One hand may lift a pool robot, full of water, by this handle: 100 N. The piece is the handle's upper shell; a lower shell closes it along both edges. Datum: robot's centre on the floor. Over the grip, |x| up to 40, the edges run at y = 110, z = 153 and y = 127, z = 142, then down to two feet.

Each foot stands in a pocket of the deck, its floor falling from z = 116 to 92, with corner circles of radius 4 at (±89.5, 59.5), (±120.5, 97.5), (±92.2, 124.6) and (±57.5, 92.5). In it a pad, 13 mm across with a 4 mm hole reached from below, has its top at x = ±92.5, y = 94.5, z = 112. The lower shell has 2.8 mm sockets at (±75, 106), open upward. Sun and chlorine act on it. 100,000 a year.

A solid bar of this size would sink in as it cools, so the handle is hollow: two ABS shells, 2.4 mm thick, welded along their edges. This upper one carries the screws. Fingers press the lower one up against it, so lifting squeezes the weld along the grip.

Inside each foot a boss comes down to the pad at z = 112. Its 2.8 mm pilot takes a 3.5 mm thread-forming screw from below; with two screws, each carries 50 N of a straight lift, but the grip lies 24 mm outboard of them and pries. The boss gives until the foot's inner edge bears on the pocket's floor, about 16 mm inboard of the screws, so each is pulled with 50 × (24 + 16) / 16 = 125 N. Over some 8 mm of thread that is 125 / (π × 3.5 × 8) = 1.4 MPa of shear, which ABS bears. The foot's edge ends 0.15 mm above the pocket's floor, so the boss seats first.

Two 2.6 mm dowels drop into the lower shell's sockets and line up the edges for welding. The grip is about 20 mm across and rounded on top, and it broadens smoothly into the feet, where bending meets the deck. A small flat on the outer edge takes the mould's gate. A proof load, and how the ABS ages in the sun, are still to be tested.

The part in CadQuery (millimetres):

```python
"""Handle."""

import math
import cadquery as cq


def polar(radius, angle, centre=(0, 0)):
    return centre[0] + radius * math.cos(math.radians(angle)), centre[1] + radius * math.sin(math.radians(angle))


RIB_DRAFT = 0.6
LARGE_PILOT = 2.8
LARGE_BOSS = 7.2
DECK_Z, DECK_FLAT, DECK_R = 124.7, 80, 137
POCKET_DEPTH = 6.5
HANDLE = [((30, 110, 153), (30, 127, 142), (30, 118.5, 152), 2.4),
          ((50, 110, 153), (50, 127, 142), (50, 118.5, 152), 2.4),
          ((63, 110.5, 152.5), (65, 127, 142), (68, 117, 151), 2.2),
          ((75, 84, 134), (78, 121.5, 132), (78, 97, 142), 2.1),
          ((77.5, 79.5, 120), (89, 117.5, 126), (95, 93, 134), 1.6),
          ((81, 77, 110), (94, 115, 106), (106, 88, 110), 1.55),
          ((83.5, 75.5, 100), (98.5, 112.5, 93), (111, 84, 94), 1.55)]
HANDLE_WALL, HANDLE_LEAN = 2.4, 0.15
LAND_W, LAND_H = 4.6, 1.1  # a flat for the mould's gate
FOOT_X, FOOT_Y, FOOT_Z, FOOT_GAP = 92.5, 94.5, 112, 0.15
DOWEL_X, DOWEL_Y, DOWEL_Z, DOWEL_D = 75, 106, 131, 2.6


def lean(height, angle):
    """How far a drafted face moves sideways over that height."""
    return height * math.tan(math.radians(angle))


def post(x, y, d, root, tip, angle=RIB_DRAFT):
    """A round boss or core pin at x, y from z = root to z = tip, where it is d across."""
    height = abs(tip - root)
    return cq.Solid.makeCone(d / 2 + lean(height, angle), d / 2, height, cq.Vector(x, y, root), cq.Vector(0, 0, tip - root))


def deck(depth):
    """All that lies more than depth under the crowned deck."""
    start, middle, end = (polar(DECK_R - depth, a, (DECK_FLAT, DECK_Z - DECK_R)) for a in (90, 55, 18))
    return (
        cq.Workplane("XZ")
        .moveTo(0, DECK_Z - depth)
        .lineTo(*start)
        .threePointArc(middle, end)
        .lineTo(0, end[1])
        .close()
        .revolve(360, (0, 0, 0), (0, 1, 0))
    )


def handle_rows(steps=3):
    """Sections from foot to foot, on the smooth curve (a cubic B-spline) that the control rows set."""
    half = [(*(cq.Vector(*p) for p in row[:3]), row[3]) for row in HANDLE]
    half.append(tuple(b * 2 - a for a, b in zip(*half[-2:])))

    def across(row, factor):
        return (*(cq.Vector(p.x * factor, p.y, p.z) for p in row[:3]), row[3])

    rows = [across(row, -1) for row in half[::-1]] + [across(half[0], 0)] + half
    out = []
    for i in range((len(rows) - 3) * steps + 1):
        k = min(i // steps, len(rows) - 4)
        t = i / steps - k
        a, b, c, d = (1 - t) ** 3, 3 * t ** 3 - 6 * t * t + 4, 3 * (t + t * t - t ** 3) + 1, t ** 3
        out.append([(p * a + q * b + r * c + s * d) / 6 for p, q, r, s in zip(*rows[k:k + 4])])
    return out


def handle_half(t):
    """The upper half of a handle as a solid, t under its skin; a room reaches a little past the seam."""
    sections = []
    for inner, outer, ridge, full in handle_rows():
        along, rise = (outer - inner).normalized(), ridge - (inner + outer) / 2
        per_mm = rise / rise.cross(along).Length
        past = per_mm * (t / 4)
        start, end, rise = inner + along * (t * 1.3) - past, outer - along * (t * 1.3) - past, rise - per_mm * t + past
        points = []
        for k in range(13):
            across, up = -math.cos(k * math.pi / 12), math.sin(k * math.pi / 12)
            size = (abs(across) ** full + abs(up) ** full) ** (1 / full)
            points.append(start + (end - start) * (0.5 + 0.5 * across / size * (1 - HANDLE_LEAN * up / size)) + rise * (up / size))
        skin = cq.Edge.makeSpline(points, parameters=list(range(13)))
        sections.append(cq.Wire.assembleEdges([skin, cq.Edge.makeLine(points[-1], points[0])]))
    return cq.Workplane(obj=cq.Solid.makeLoft(sections))


def gate_land():
    _, y, z = HANDLE[0][1]
    corners = [(y - 0.03, z + 0.03), (y - 0.05, z + LAND_H), (y - 1.3, z + LAND_H)]
    return cq.Workplane("YZ", origin=(-LAND_W / 2, 0, 0)).polyline(corners).close().extrude(LAND_W)


room = handle_half(HANDLE_WALL)
for side in (1, -1):
    room = room.cut(post(side * FOOT_X, FOOT_Y, LARGE_BOSS - 0.4, 150, FOOT_Z))
    room = room.cut(post(side * DOWEL_X, DOWEL_Y, DOWEL_D, 150, DOWEL_Z))

handle = handle_half(0).cut(deck(POCKET_DEPTH - FOOT_GAP)).union(gate_land()).cut(room)
for side in (1, -1):
    handle = handle.cut(post(side * FOOT_X, FOOT_Y, LARGE_PILOT, FOOT_Z - 1, FOOT_Z + 15, 0.5))
    handle = handle.union(post(side * DOWEL_X, DOWEL_Y, DOWEL_D, DOWEL_Z + 8, DOWEL_Z))

result = handle
```
